- Hangs a right-angle nutrunner from a robot's tool flange.
- Datum: centre of the flange face; x out of the flange, z up, y across.
- Flange (ISO 9409-1-50-4-M6): 63 mm pilot, 6.5 mm high behind the face; four M6 threads on a 50 mm circle at 45°; a 6 mm pin at z = 25, standing out 5 mm.
- Tool: 40 mm neck along x at z = −106, from x = −9 to 24.
- A lower clamp half closes on the neck from below, with two M6 screws at x = 6, y = ±30 that reach up to z = −94.5.
- Two side arms, 12 mm thick, bear on the plane x = 18 at y = ±39, from z = −46 to −84. Each has M5 threads at z = −55 and −72, 11 mm deep.
- Load: 50 N m about the vertical; 12 kg in all.
- 600 a year, indoors.

Everything mounts on one block, so its faces and bores can be cut true to each other. I mill it from 6061-T6, 24 mm thick and 90 mm wide, and anodise it black.

The back wraps 6 mm over the flange's pilot with a 63.02 mm bore. The pilot is 6.5 mm high, so the flange face seats first. A reamed hole takes the pin and fixes the angle.

The 50 N m pulls on two flange screws, 35.4 mm from the other pair: 50 / (2 × 0.0354) = 700 N each, small for M6. Their heads are sunk 6 mm and leave 12 mm of plate beneath.

The side arms are screwed from behind, with heads sunk 8 mm so that they stay inside the back face.

The lower edge stops at z = −105.5, half a millimetre above the tool's axis. It forms the upper half of the clamp, and the gap lets the screws grip the neck. Their threads are 13 mm deep for 11 mm of screw.

The model, in build123d:

```python
"""Bracket plate."""

import math
from build123d import *

LEAD = 0.5  # lead-in chamfer
EASY = 0.01  # clearance on the radius, for the pilot's bore and the pin's hole
PITCH = {2: 0.4, 2.5: 0.45, 3: 0.5, 4: 0.7, 5: 0.8, 6: 1, 8: 1.25}
CLEAR = {2: 2.4, 2.5: 2.9, 3: 3.4, 4: 4.5, 5: 5.5, 6: 6.6, 8: 9}
SINK = {2: 4.2, 2.5: 5, 3: 5.8, 4: 7.5, 5: 9.5, 6: 11, 8: 14}
DRILL_POINT = 118


def tan(degrees):
    return math.tan(math.radians(degrees))


def polar(r, degrees, z=0):
    return (r * math.cos(math.radians(degrees)), r * math.sin(math.radians(degrees)), z)


def spaced(count, first=0):
    return [first + k * 360 / count for k in range(count)]


ISO_PILOT = 63
ISO_CIRCLE = 50
ISO_PIN = 6
ISO_ANGLES = spaced(4, 45)
ISO_PIN_DEEP = 7
BRACKET_HALF, BRACKET_BACK, BRACKET_FRONT = 45, -6, 18
TOOL_DROP, CLAMP_R, CLAMP_GAP, CLAMP_SCREW_Y = 106, 20, 1, 30
CLAMP_X = (BRACKET_BACK + BRACKET_FRONT) / 2
CLAMP_THREAD = (6, 13)
BRACKET_SINK = 6
GUSSET_SINK = 8
GUSSET_THICK = 12
GUSSET_Y = BRACKET_HALF - GUSSET_THICK / 2
GUSSET_SCREW_Z = (-55, -72)


def section(points):
    """A closed outline of (radius, height) on XZ. A point marked "arc" lies on an arc between its neighbours."""
    with BuildSketch(Plane.XZ) as sketch:
        with BuildLine():
            for before, here, after in zip(points, points[1:] + points[:1], points[2:] + points[:2]):
                if here[-1] == "arc":
                    ThreePointArc(before, here[:2], after)
                elif before[-1] != "arc":
                    Line(before, here)
        make_face()
    return sketch.sketch


def turned(points):
    with BuildPart() as part:
        revolve(section(points), Axis.Z)
    return part.part


def drill_depth(d, deep):
    return round(deep + 2 * PITCH[d], 1)


def reamer_drill(d):
    return round(d - 0.2, 1)


def reamed_hole(d, deep):
    """A reamed hole from z = 0 down, with the drilled hole under it."""
    core = reamer_drill(d) / 2
    return turned([(0, 0), (d / 2, 0), (d / 2, -deep), (core, -deep), (core, -deep - 1), (0, -deep - 1 - core / tan(DRILL_POINT / 2))])


def tapped_hole(d, deep):
    """A blind thread from z = 0 down, with the drilled hole under it."""
    core, drilled = (d - PITCH[d]) / 2, drill_depth(d, deep)
    return turned([(0, 0), (d / 2, 0), (d / 2, -deep), (core, -deep), (core, -drilled), (0, -drilled - core / tan(DRILL_POINT / 2))])


def on_circle(r, angles, z=0):
    return [Pos(*polar(r, a, z)) for a in angles]


FLIP = Rot(180, 0, 0)


def to_axis(points):
    return [(0, points[0][1]), *points, (0, points[-1][1])]


def along_x(x):
    return Plane.YZ.offset(x)


def bracket_outline():
    with BuildSketch(along_x(BRACKET_BACK)) as outline:
        Circle(BRACKET_HALF)
        Rectangle(2 * BRACKET_HALF, TOOL_DROP - CLAMP_GAP / 2, align=(Align.CENTER, Align.MAX))
        with Locations((0, -TOOL_DROP)):
            Circle(CLAMP_R, mode=Mode.SUBTRACT)
    return outline.sketch


def gusset_screws(x):
    return [Pos(x, side * GUSSET_Y, z) * Rot(0, -90, 0) for side in (1, -1) for z in GUSSET_SCREW_Z]


def clamp_screws(z):
    return [Pos(CLAMP_X, side * CLAMP_SCREW_Y, z) * FLIP for side in (1, -1)]


with BuildPart() as plate:
    extrude(bracket_outline(), BRACKET_FRONT - BRACKET_BACK)
    with Locations(Rot(0, -90, 0)):  # ISO 9409-1-50-4-M6
        add(turned(to_axis([(ISO_PILOT / 2 + EASY, 0), (ISO_PILOT / 2 + EASY, -BRACKET_BACK - LEAD), (ISO_PILOT / 2 + EASY + LEAD, -BRACKET_BACK)])), mode=Mode.SUBTRACT)
    with Locations(Pos(0, 0, ISO_CIRCLE / 2) * Rot(0, -90, 0)):
        add(reamed_hole(ISO_PIN + 2 * EASY, ISO_PIN_DEEP), mode=Mode.SUBTRACT)
    with Locations(*[along_x(BRACKET_FRONT).location * p for p in on_circle(ISO_CIRCLE / 2, ISO_ANGLES)]):
        CounterBoreHole(CLEAR[6] / 2, SINK[6] / 2, BRACKET_SINK)
    with Locations(*gusset_screws(BRACKET_BACK)):
        CounterBoreHole(CLEAR[5] / 2, SINK[5] / 2, GUSSET_SINK)
    with Locations(*clamp_screws(CLAMP_GAP / 2 - TOOL_DROP)):
        add(tapped_hole(*CLAMP_THREAD), mode=Mode.SUBTRACT)

result = plate.part
```
